Close the outer end of a spraying drone's arm. The arm is a level carbon tube, 40 mm outside, full of cables and a spray hose.

Distances run outward from the rotor's axis, heights from the tube's axis. The tube ends at 43 mm. A motor clamp grips it up to 20 mm, and to service the motor that clamp has to slide off over the tube's end, so your part comes off by hand and goes back on many times. Above the tube lies the motor's base plate, flat underneath, at a height of 22.5 mm and out to 47.6 mm. A soft part may touch it.

Rotor wash and the evening hose must not drive water into the tube. What does get in, or condenses, has to run out at the bottom. Vibration must not shake the part off. 8,000 a year, four to a machine.

Something that is pulled off and pushed on for years, without screws, should be elastic. I mould it in TPU.

The seat is 39.4 mm across, so the 40 mm tube stretches it by 1.5 per cent and it grips by itself. It covers the last 12 mm of the tube, from 31 to 43 mm, which leaves 11 mm to the clamp. The first 1.5 mm open into a lead-in. A small step inside stops the tube's end.

Outside it is 45 mm across. Its top just reaches the base plate, and being soft it gives there. Past the tube it tapers and closes at about 63 mm.

For the water, a short spout points down from the hollow nose, 52 mm from the rotor's axis. Its bore is 9.4 mm and it ends 34 mm below the tube's axis. Because it faces down, away from the rotor, wash and rain blow past it and not in. A jet from straight below can still enter, and has to drain the same way.

The model, in build123d:

```python
"""End cap."""

import math
from build123d import *

TUBE_D = 40
TUBE_END = 43
CAP_X, CAP_D, CAP_STRETCH, DRAIN_X, DRAIN_Z = (31, 63), 45, 0.6, 52, -34  # end cap: soft, and pushed on, so that the clamp can come off


def tan(angle):
    return math.tan(math.radians(angle))


def outline(points, plane=Plane.XY, radius=0):
    """A polygon with rounded corners; a point's third number is a radius of its own."""
    area = sum(a[0] * b[1] - a[1] * b[0] for a, b in zip(points, [*points[1:], points[0]]))
    with BuildSketch(plane) as sketch:
        Polygon(*[p[:2] for p in (points if area > 0 else points[::-1])], align=None)
        for x, y, *own in points:
            if own or radius:
                fillet(sketch.vertices().sort_by_distance((x, y))[0], own[0] if own else radius)
    return sketch.sketch


def turned_x(points):
    """A solid of revolution about x, from its (radius, x) section."""
    with BuildPart() as part:
        revolve(outline([(x, r) for r, x in points]), Axis.X)
    return part.part


def post(d, at, z0, z1, draft=1.0):
    """A round boss or core pin along z, d across at z0, that narrows toward z1."""
    return Solid.make_cone(d / 2, d / 2 - abs(z1 - z0) * tan(draft), abs(z1 - z0), Plane((*at, z0), z_dir=(0, 0, z1 - z0)))


def end_cap_room():
    (x0, x1), r, seat_r = CAP_X, CAP_D / 2, (TUBE_D - CAP_STRETCH) / 2
    return turned_x([(0, x0), (seat_r + 0.7, x0), (seat_r, x0 + 1.5), (seat_r, TUBE_END), (seat_r - 0.6, TUBE_END), (r - 3.8, x1 - 6), (r - 6.2, x1 - 3.2), (0, x1 - 2.2)])


(x0, x1), r = CAP_X, CAP_D / 2
with BuildPart() as part:
    add(turned_x([(0, x0), (r, x0), (r, TUBE_END + 2), (r - 1.5, x1 - 5), (r - 5, x1 - 1), (12, x1 - 0.7), (11, x1), (0, x1 + 0.4)]))
    add(post(15, (DRAIN_X, 0), -12, DRAIN_Z, 2))
    add(end_cap_room(), mode=Mode.SUBTRACT)
    add(post(9.4, (DRAIN_X, 0), DRAIN_Z, -10, 0.6), mode=Mode.SUBTRACT)

result = part.part
```
